We need the fixed internal gear for a two-stage planetary drive at a walker's hip; 6,000 a year.

Both stages have an 18-tooth sun and three 27-tooth planets of module 0.5, on a radius of 11.25 mm. Measured from the motor end of this gear's seat, the fast planets run from 0.3 to 4.3 mm and the slow ones from 8.5 to 15.5 mm. The seat is a 41.0 mm bore in an aluminium housing, 16 mm long up to a shoulder. The housing's wall is about 2 mm thick beside it.

At peak the gear holds 15.3 N m against turning, in either direction, reversing with every step. Each slow planet then pushes on it with 237 N. The drive is greased and closed, and may reach 80 °C.

Sun and planets fix the count at 18 + 2 x 27 = 72 teeth. Both stages use the same teeth, so I make one ring 16 mm long instead of two, and a broach can cut it in a straight pass. The stock is quenched and tempered 42CrMo4 tube, turned first. It is strong enough without hardening afterwards, which would warp a thin ring.

The outside is 41.09 mm, 0.09 mm over the bore, and the ring is shrunk in. That leaves 1.9 mm of steel behind the tooth roots. A cone at the leading end guides it to the shoulder.

Aluminium grows more than steel: at 60 K above room temperature the fit loses 12e-6 x 60 x 41 = 0.03 mm. So I add a 3 mm cross hole for a pin, which alone would see 15.3 / 0.0205 = 750 N. The hole stands 6.4 mm from the motor end, between the two rows of planets, where no tooth runs.

The model, in CadQuery:

```python
"""Ring gear."""

import math
import cadquery as cq


def cos(angle):
    return math.cos(math.radians(angle))


def sin(angle):
    return math.sin(math.radians(angle))


def tan(angle):
    return math.tan(math.radians(angle))


def polar(radius, angle):
    return radius * cos(angle), radius * sin(angle)


PARTING_Y = 24
MODULE = 0.5
RING_TEETH = 72
BACKLASH = 0.04
SHRINK = 0.045
RING_Z = 32
RING_L = 16
RING_PIN_Z = 38.4
RING_PROFILE = [(17.6, 0), (20.5 + SHRINK, 0), (20.5 + SHRINK, RING_L - 0.6), (20.1, RING_L), (17.6, RING_L)]


def tooth_flanks(teeth, inner, outer, fatter):
    """Involute flanks in turn round the toothed shape that is cut out of the ring, each a list of points; a gap between the ring's teeth stands on +x."""
    pitch = MODULE * teeth / 2
    base = pitch * cos(20)
    start = max(base, inner)

    def half_angle(radius):
        pressure = math.acos(min(base / radius, 1))
        return math.degrees((math.pi * MODULE / 2 + fatter) / (2 * pitch) + tan(20) - math.radians(20) - math.tan(pressure) + pressure)
    radii = [inner] * (inner < start) + [start + (outer - start) * k / 3 for k in range(4)]
    return [[polar(r, 360 * k / teeth + way * half_angle(r)) for r in radii[::-way]] for k in range(teeth) for way in (-1, 1)]


def toothed(flanks):
    sketch = cq.Workplane("XY").spline(flanks[0])
    for flank in flanks[1:]:
        sketch = sketch.lineTo(*flank[0]).spline(flank)
    return sketch.close()


def ring_flanks():
    return tooth_flanks(RING_TEETH, RING_PROFILE[0][0] + 0.05, MODULE * (RING_TEETH / 2 + 1.25), BACKLASH)


ring = cq.Workplane("XZ").polyline(RING_PROFILE).close().revolve(360, (0, 0, 0), (0, 1, 0))
ring = ring.cut(toothed(ring_flanks()).extrude(RING_L))
pin = cq.Workplane("XZ", origin=(0, 0, RING_PIN_Z - RING_Z)).circle(3 / 2).extrude(-PARTING_Y)
ring = ring.cut(pin)      # its pin stands between the two stages

result = ring
```
